This part ties the pedestal of an industrial robot to a level concrete floor. A rectangular steel column, 260 by 220 mm outside with an 8 mm wall, stands on its middle and is closed at the top. Hard stops of the arm bring a tilting moment of up to 4,000 N m, in any direction. The floor takes M16 resin anchors, tightened from above, and the robot may cover 700 by 700 mm of it. The hall is dry and dusty; we need 400 a year.

The moment sets the outline, since anchors far from the column see little pull. I take S235 plate, 600 by 560 by 15 mm, laser cut, which welds straight to the column. Eight 18 mm holes stand in pairs near the corners, at 255 / 190 and 195 / 245 mm from the middle.

If the plate tips about its far edge, the worst anchor pulls 4,000 N m × 0.525 / 1.01 m² = 2.1 kN, which is light work for M16. Those pulls bend the plate at the column's face with about 860 N m. Counting only the column's 260 mm of width, that gives 860,000 / (260 × 15² / 6) = 88 MPa. On the other side the floor pushes up with 8.9 kN, at worst right at the edge: 8,900 × 170 / 9,750 = 155 MPa. Tipping lengthwise, over the column's 220 mm side, it is 8,500 × 170 / 8,250 = 175 MPa. The robot's weight, some 3 kN, raises that to about 200, still below the 235 MPa yield.

A 20 mm hole in the middle vents the column, which would otherwise be sealed by its welds. All holes are round and larger than the plate is thick, so the laser cuts them and no drilling is left.

The model, in FreeCAD:

```python
"""Floor plate."""

import FreeCAD as App
import Part
from FreeCAD import Vector

CLEAR = {3: 3.4, 4: 4.5, 5: 5.5, 6: 6.6, 8: 9, 10: 11, 12: 13.5, 16: 18}


def four(x, y):
    return [(x, y), (-x, y), (-x, -y), (x, -y)]


def rounded_box(w, h, r, thickness):
    box = Part.makeBox(w, h, thickness, Vector(-w / 2, -h / 2, 0))
    corners = [e for e in box.Edges if abs(e.Vertexes[0].Z - e.Vertexes[1].Z) > thickness / 2]
    return box.makeFillet(r, corners)


PLATE_T = 15
FLOOR_PLATE = (600, 560)
ANCHORS = four(255, 190) + four(195, 245)


def plate(size, r, thickness, holes=()):
    """A flat blank on z = 0, with round holes (diameter, spots)."""
    blank = rounded_box(*size, r, thickness)
    drills = [Part.makeCylinder(d / 2, thickness, Vector(x, y, 0)) for d, spots in holes for x, y in spots]
    return blank.cut(drills) if drills else blank


floor = plate(FLOOR_PLATE, 4, PLATE_T, [(CLEAR[16], ANCHORS), (20, [(0, 0)])])  # the middle hole vents the column

result = floor
Part.show(result)
```
